Two steel mitre gears turn a helicopter's tail drive from vertical to horizontal at 6,280 rpm. This housing keeps their grease in and dust out. It carries no drive load, but a pair sheds up to 6 W.

Datum: the point where the two shaft axes cross.

1. Both gears are 26.8 mm across. One enters from above, the other from aft with its shaft.
2. Above, a bearing block closes the housing at 21.5 mm with a flat 32 mm boss; the block has M3 threads 21 mm to each side.
3. Aft, a bearing carrier with an 18 mm nose reaches in to 21.5 mm; its 45 mm wide face stands at 48 mm.
4. Below, a turning 14 mm hub passes in; its gear's face lies 17.8 mm down.
5. Side frames stand 30 mm to each side.
6. A set screw 17.5 mm above the datum must be reached, and grease added, with the housing in place.

Make 24 a year.

With no load to carry and a branched hollow shape, the housing is sintered from PA12 powder with 1 mm walls. At 24 a year a mould would not pay.

An upright cup, 30 mm inside, lets the upper gear drop in with 1.6 mm round it. Its floor lies 14.5 mm under the datum, below the second gear's rim and above the turning gear outside. A snout with a 28.4 mm bore points aft; the second gear passes through it with 0.8 mm to spare.

The gaps to moving or separate parts are 0.3 mm: round the 14 mm hub in the floor, and between the snout's end and the bearing carrier's face. Grease is thick enough to stay behind them. The ears' 3.4 mm holes let the housing shift 0.2 mm on its M3 screws, which could leave 0.1 mm at the hub, less than sintering's usual error. So it is set midway in that play as the screws are tightened, and the shaft is then turned by hand to check that the hub runs free.

Two ears, 2.5 mm thick, take screws from below into the bearing block, whose boss serves as the lid. A 5 mm hole in a small boss, level with the set screw, admits both the key and the grease gun. A rubber plug closes it.

The model, in build123d:

```python
"""Mitre housing. Origin where the two shaft axes cross, x aft, z up: a cup that hangs under the bearing block, with a snout that reaches aft to the bearing carrier."""

import math
from build123d import *

UP = (0, 0, 1)
DOWN = (0, 0, -1)
AFT = (1, 0, 0)
SIDES = (-1, 1)
STANDING = (Align.CENTER, Align.CENTER, Align.MIN)


def sin(degrees):
    return math.sin(math.radians(degrees))


def cos(degrees):
    return math.cos(math.radians(degrees))


def polar(r, angle):
    return r * cos(angle), r * sin(angle)


def on(at, z=UP, x=None):
    """A place with its z axis, and its x axis where that matters."""
    return Plane(origin=at, x_dir=x, z_dir=z).location


def discs(centres, d, mode=Mode.ADD):
    with Locations(*centres):
        Circle(d / 2, mode=mode)


def link(a, da, b, db, mode=Mode.ADD):
    """Two discs and the web between their tangents."""
    along = Vector(*b) - Vector(*a)
    way, open_by = math.degrees(math.atan2(along.Y, along.X)), math.degrees(math.acos((da - db) / 2 / along.length))
    rim = lambda centre, d, angle: Vector(*centre) + Vector(*polar(d / 2, way + angle))
    face = Face(Wire([Edge.make_three_point_arc(rim(a, da, open_by), rim(a, da, 180), rim(a, da, -open_by)),
                      Edge.make_line(rim(a, da, -open_by), rim(b, db, -open_by)),
                      Edge.make_three_point_arc(rim(b, db, -open_by), rim(b, db, 0), rim(b, db, open_by)),
                      Edge.make_line(rim(b, db, open_by), rim(a, da, open_by))]))
    add(face, mode=mode)


def rod(at, way, d, length, mode=Mode.ADD):
    with Locations(on(at, way)):
        Cylinder(d / 2, length, align=STANDING, mode=mode)


def hole(at, way, d, depth):
    rod(at, way, d, depth, Mode.SUBTRACT)


BOOM_FROM = 130
TAIL_TEETH = 104
COUNTER_TEETH = 24
TAIL_MODULE = 1.25
COUNTER_X = TAIL_MODULE * (TAIL_TEETH + COUNTER_TEETH) / 2
MITRE_SCREW = 17.5
MITRE_BACK = 21.5
GEARBOX_R, GEARBOX_WALL, GEARBOX_GAP = 14.2, 1, 0.3  # the snout's inside radius, the wall, and the gap to the turning hub and the bearing carrier
GEARBOX_LID, GEARBOX_EARS, GEARBOX_EAR_T = 32, [(0, s * 21) for s in SIDES], 2.5
GREASE_D, GREASE_ANGLE, GREASE_BOSS = 5, 145, 17.5  # a plugged hole for the grease gun, and for the set screw's key
COUNTER_HUB = 14
END_COLLAR = 2

cup, floor, snout = GEARBOX_LID - 2 * GEARBOX_WALL, -GEARBOX_R - GEARBOX_GAP, BOOM_FROM - END_COLLAR - GEARBOX_GAP - COUNTER_X
grease = (*polar(1, GREASE_ANGLE), 0)
with BuildPart() as housing:
    rod((0, 0, floor - GEARBOX_WALL), UP, GEARBOX_LID, MITRE_BACK - floor + GEARBOX_WALL)
    rod((0, 0, 0), AFT, 2 * (GEARBOX_R + GEARBOX_WALL), snout)
    rod((0, 0, MITRE_SCREW), grease, GREASE_D + 2.5, GREASE_BOSS)
    with BuildSketch(Plane.XY.offset(MITRE_BACK)):
        link(GEARBOX_EARS[0], 10, GEARBOX_EARS[1], 10)
        discs(GEARBOX_EARS, 3.4, Mode.SUBTRACT)
    extrude(amount=-GEARBOX_EAR_T)
    hole((0, 0, floor), UP, cup, MITRE_BACK - floor)
    hole((0, 0, 0), AFT, 2 * GEARBOX_R, snout)
    hole((0, 0, floor), DOWN, COUNTER_HUB + 2 * GEARBOX_GAP, GEARBOX_WALL)
    hole((0, 0, MITRE_SCREW), grease, GREASE_D, GREASE_BOSS)

result = housing.part
```
